A jack's eight contact springs need a carrier that holds them upright for soldering and keeps their tips apart. Sizes in mm, from the board's top and the panel's front.

The springs are at 1.02 pitch, with their legs 14.9 and 16.5 back by turns. Each is pressed in from above by a shank 1.1 wide and 0.45 thick, with barbs 1.22 across. The tips, 0.45 wide, reach down to 2.3 at about 5 back, and a plug pushes them up to 1.4 lower. The plug's way begins at 2.6.

The carrier slides from behind into a channel that is open to the board: 9.56 wide at the bottom, 11.36 at the top and 1.48 high, from 1.4 to 18 back. Above it, 9.56 is free between the channel's ledges. The channel's lower edges flare towards the rear, to 11.46 apart at the end, and lead the carrier in. The shield's rear flap then shuts the channel at 18.

Neighbouring springs may differ by 57 V. V-0 is required. Yearly number: 480,000.

Nylon, PA6 V0, is tough enough for barbs to bite without cracking it, and it insulates. The part is moulded and drawn upwards, so every slot and groove is a plain straight core.

The body is a dovetail, 9.4 wide below and 11.2 above, 1.4 high. It slides in freely but can't drop out or lift: the channel's bottom stays narrower than 11.2 up to 15 back. The shield's flap keeps it from sliding out again.

The shank slots are 1.14 × 0.43. They grip the strip's thickness by 0.02, and the barbs bite 0.04 on each side. With the legs in two rows, 0.9 of nylon stays between slots in a row. In one row at 1.02 pitch they would run into each other.

At the front a comb rises to 2.55, just under the plug's way. Its grooves are 0.6 wide, which leaves a tip 0.075 on each side, and are cut right through, so a pressed tip can travel down towards the board.

The part in OpenSCAD (millimetres):

```openscad
// Contact insert.

$fn = 96;

WAYS = 8;
DRAFT = 0.6;
CONTACT_PITCH = 1.02;
CONTACT_T = 0.45;
SHORT = 14.9;  // short and long springs: depth of the leg
LONG = 16.5;
SHANK_W = 1.1;
INSERT_FRONT = 1.4;
INSERT_REAR = 17.85;
INSERT_W = 9.4;
INSERT_TOP_W = 11.2;
INSERT_H = 1.4;
GROOVE_W = 0.6;
GROOVE_Y = 4.2;
CONTACT_GRIP = 0.04;
COMB_Y = 3;
COMB_END = 7;
COMB_H = 2.55;
eps = 0.01;

function row(count, pitch) = [for (i = [0 : count - 1]) (i - (count - 1) / 2) * pitch];

xs = row(WAYS, -CONTACT_PITCH);
CONTACTS = [for (i = [0 : WAYS - 1]) [xs[i], i % 2 == 0 ? SHORT : LONG]];  // pins 1 to 8, from the right

module insert() {
    translate([0, INSERT_REAR, 0])
        rotate([90, 0, 0])
            linear_extrude(INSERT_REAR - INSERT_FRONT)
                polygon([
                    [-INSERT_W / 2, 0],
                    [INSERT_W / 2, 0],
                    [INSERT_TOP_W / 2, INSERT_H],
                    [-INSERT_TOP_W / 2, INSERT_H]
                ]);
}

// The draft runs on down into the insert by eps.
module comb() {
    height = COMB_H - INSERT_H + eps;
    flare = 2 * eps * tan(DRAFT);
    inset = 2 * height * tan(DRAFT);
    size = [INSERT_W + flare, COMB_END - COMB_Y + flare];
    translate([0, (COMB_Y + COMB_END) / 2, INSERT_H - eps])
        linear_extrude(height, scale = [1 - inset / size.x, 1 - inset / size.y])
            square(size, center = true);
}

module grooves() {
    for (c = CONTACTS)
        translate([c.x - GROOVE_W / 2, GROOVE_Y, -eps])
            cube([GROOVE_W, COMB_END - GROOVE_Y, COMB_H + 2 * eps]);
}

module slots() {
    for (c = CONTACTS)
        translate([c.x, c.y, -eps])
            linear_extrude(COMB_H + 2 * eps)
                square([SHANK_W + CONTACT_GRIP, CONTACT_T - CONTACT_GRIP / 2], center = true);
}

difference() {
    union() {
        insert();
        comb();
    }
    grooves();
    slots();
}
```
